- Round cover that closes the gap between a robot's fixed base and its rotating upper half, and keeps fingers off the belts. Radii from the robot's axis, heights from the ground.
- Fixed to four posts, 90° apart, with outer faces at radius 255.4 and M4 threads at height 284.
- Below it: touch-sensitive skins that end at height 273. Fully pushed in they stand at radius 259.5, and they must meet a wall before the cover or its 2.2 mm screw heads do.
- Inside it: a rotating plate, radius 241.5, from height 305 to 315. On top of this a rotating drum of radius 234 rises; its four screw heads, at height 350, reach radius 236.2.
- It must go on from above before the drum is fitted, and lift for belt adjustment.
- Light knocks only; 25 a year.

A closed ring with a drawn-in top is a shape for spinning: one simple mandrel, no seam, and a tool cost that 25 a year can bear. I start from a laser-cut ring of 1.5 mm 5052-H32, which forms well, then trim, drill and powder coat it.

The outer wall has a radius of 257. With screw heads it reaches 259.2, just inside the pushed-in skins. Its inside, 255.5, fits the posts. The lower edge is at 275, 2 mm above the skins.

From height 294 the wall slopes in to radius 243 at 321, then ends in a flat lip of radius 237. The lip overlaps the rotating plate by 4.5 mm, so there is no straight way in to the belts, and stays 3 mm clear of the drum. When the cover is lifted, the lip passes the drum's screw heads with 0.8 mm to spare, so it must be raised level and centred. The bends have an 8 mm outer radius; the plate's edge passes 2.6 mm inside the upper one.

CAD program (build123d, mm):

```python
"""Skirt, drawn lip down: z = 0 is the lip's outer face, at height 321, and z counts down toward the ground."""

import math
from collections import namedtuple
from build123d import *

Holes = namedtuple("Holes", "what kind size points way depth blind pitch", defaults=[False, None])


def polar(r, degrees):
    return r * math.cos(math.radians(degrees)), r * math.sin(math.radians(degrees))


PITCH = {3: 0.5, 4: 0.7, 5: 0.8, 6: 1.0}  # ISO metric coarse
CLEARANCE = {3: 3.4, 4: 4.5, 5: 5.5, 6: 6.6}  # ISO 273, medium
SINK = 2.24  # head of an ISO 10642 screw, in diameters
DRILL_POINT = 140
TAP_RUN_OUT = 2.5  # pitches drilled past a blind thread
EDGE = 0.5  # lead-in chamfer
SKIRT_T, SKIRT_Z, SKIRT_SHOULDER, SKIRT_LIP_R, SKIRT_BEND = 1.5, (275, 294, 321), 243, 237, 8
SKIRT_R = 257  # with its screws' heads it stays behind the skins' whole travel, so that they meet a wall first
SKIRT_SCREW_Z = 284
SKIRT_HOLES = [Holes("screws", "clear", 4, [(*polar(SKIRT_R, a), SKIRT_Z[2] - SKIRT_SCREW_Z)], (*polar(1, a), 0), SKIRT_T + 0.5) for a in (0, 90, 180, 270)]


def upright(points):
    with BuildSketch(Plane.XZ) as section:
        Polygon(*points, align=None)
    return section.sketch


def facing(point, way):
    return Plane(point, z_dir=way).location


def hole_profile(holes):
    """(radius, depth) down the wall of one hole."""
    r, depth = holes.size / 2, holes.depth
    if holes.kind == "clear":
        return [(CLEARANCE[holes.size] / 2, 0), (CLEARANCE[holes.size] / 2, depth)]
    if holes.kind == "sunk":
        head, shank = SINK * r, CLEARANCE[holes.size] / 2
        return [(head, 0), (shank, head - shank), (shank, depth)]
    if holes.kind == "bore":
        return [(r + EDGE, 0), (r, EDGE), (r, depth)]
    if holes.kind == "tap" and holes.blind:
        core, drilled = r - PITCH[holes.size] / 2, depth + TAP_RUN_OUT * PITCH[holes.size]
        return [(r, 0), (r, depth), (core, depth), (core, drilled), (0, drilled + core / math.tan(math.radians(DRILL_POINT / 2)))]
    return [(r, 0), (r, depth)]


def hole_tool(holes):
    wall = [(r, -depth) for r, depth in hole_profile(holes)]
    with BuildPart() as tool:
        revolve(upright([(0, 0), *wall] + [(0, wall[-1][1])] * (wall[-1][0] > 0)), Axis.Z)
    return tool.part


def drill(groups):
    for holes in groups:
        tool = hole_tool(holes)
        with Locations(*[facing(p, holes.way) for p in holes.points]):
            add(tool, mode=Mode.SUBTRACT)


def skirt_line(inset):
    """The skirt as it is spun, lip down: the line that lies inset under its outer face."""
    rim, knee, lip = (SKIRT_Z[2] - z for z in SKIRT_Z)
    slope = math.atan2(knee, SKIRT_R - SKIRT_SHOULDER)
    with BuildLine() as line:
        FilletPolyline((SKIRT_LIP_R, lip + inset), (SKIRT_SHOULDER - inset * math.tan(slope / 2), lip + inset),
                       (SKIRT_R - inset, knee + inset * math.tan(math.pi / 4 - slope / 2)), (SKIRT_R - inset, rim), radius=SKIRT_BEND - inset)
    return line.wire()


outer, inner = skirt_line(0), skirt_line(SKIRT_T)
with BuildPart() as skirt:
    with BuildSketch(Plane.XZ):
        with BuildLine():
            add([outer, inner])
            for end in (0, 1):
                Line(outer @ end, inner @ end)
        make_face()
    revolve(axis=Axis.Z)
    drill(SKIRT_HOLES)

result = skirt.part
```
